Inside the chassis of a rail-bound pouring machine, this part carries two load cells between two upright side plates whose inner faces are 1,240 mm apart. Taking the midpoint between the side plates on the cells' common line as datum, the cells stand at 420 mm to each side, and each is held by two M12 screws 70 mm either side of its own centre along that line. A cross wall of the chassis runs parallel to the line, 150 mm from it, and may be used for support; at one end of the machine it lies in front, at the other behind. Where the wall lies behind, a junction box needs two M5 threads on a line offset 90 mm toward the wall, 88 mm either side of the middle. One cell may press down with 30 kN. The place is dusty but shielded from splashes, and 40 are needed a year.

The part must hold 30 kN only 200 mm from a side plate without adding height under the scale. A flat plate of S355 does this: 1,240 x 300 x 25 mm, laser-cut, drilled, tapped and welded in.

Taken as a plain beam on the side plates alone, it sees 30 kN × 200 × 1,040 / 1,240 = 5.0 kN·m. Its section of 300 x 25 mm then carries 161 MPa, under half of the yield stress. The other cell bears on the plate too: with 30 kN on both, the moment would be 30 kN × 200 mm = 6.0 kN·m and the stress 192 MPa, 56% of the 345 MPa at which S355 of this thickness yields. The weld along the cross wall relieves it further.

The cells' holes lie on the plate's centre line, 150 mm from both long edges. Either edge can therefore meet the cross wall, and one drawing serves both ends. The 25 mm also gives the M12 screws a thread twice their diameter deep, so no nuts are needed underneath. The two M5 holes for the junction box are in every plate, though only one box is fitted. The plate that carries it is welded in with these holes toward the cross wall.

The part in build123d (millimetres):

```python
"""Cell bearer."""

from build123d import *

UP = (0, 0, 1)
BOTH = (1, -1)


def grid(xs, ys):
    return [(x, y) for x in xs for y in ys]


def shifted(points, x, y=0):
    return [(u + x, v + y) for u, v in points]


BOGIE_HALF = 620
CELL_X = 420
CELL_BASE = grid((-70, 70), (0,))
BEARER_W = 300
BEARER_T = 25
MODULES = {"Lift drive": (130, 250, 200), "Travel drive": (100, 250, 200), "Tilt drive": (90, 170, 180), "Cross drive": (90, 170, 180),
           "Breaker": (75, 130, 80), "Contactor": (55, 125, 120), "Power supply": (85, 125, 128), "Safety relay": (120, 100, 115),
           "Weighing amplifier": (70, 100, 110), "Brake resistor": (60, 260, 60), "Controller": (220, 100, 90), "Feeder driver": (70, 100, 60),
           "Backup battery": (200, 150, 110), "Junction box": (70, 160, 50), "Distance sensor": (60, 90, 90), "Air valve": (50, 64, 40),
           "Grease manifold": (50, 80, 35), "Control breaker": (54, 90, 75), "Fuse module": (45, 100, 110), "Grease pump": (180, 280, 160),
           "Tilt-back unit": (200, 250, 180)}


def module_holes(name, x=0, y=0):
    return [(x, y + s * (MODULES[name][1] / 2 + 8)) for s in BOTH]


JUNCTION_Y = 90


def outline(*points):
    """A closed outline through corners (x, y), or (x, y, radius) where they are rounded."""
    with BuildSketch() as sketch:
        with BuildLine():
            Polyline(*[p[:2] for p in points], close=True)
        make_face()
        for x, y, radius in (p for p in points if len(p) == 3 and p[2]):
            fillet(sketch.vertices().sort_by_distance((x, y, 0))[0], radius)
    return sketch.sketch


def rectangle(x0, x1, y0, y1, r=0):
    return outline((x0, y0, r), (x1, y0, r), (x1, y1, r), (x0, y1, r))


def centred(w, h, r=0):
    return rectangle(-w / 2, w / 2, -h / 2, h / 2, r)


def holes(points, d):
    with Locations(*points):
        Hole(d / 2)


def plate(sketch, t, *drilled):
    """A flat piece with sets of holes (points, diameter)."""
    with BuildPart() as piece:
        extrude(sketch, t, UP)
        for points, d in drilled:
            holes(points, d)
    return piece.part


result = plate(centred(2 * BOGIE_HALF, BEARER_W), BEARER_T, (shifted(CELL_BASE, CELL_X) + shifted(CELL_BASE, -CELL_X), 12), ([(y, JUNCTION_Y) for _, y in module_holes('Junction box')], 5))
```
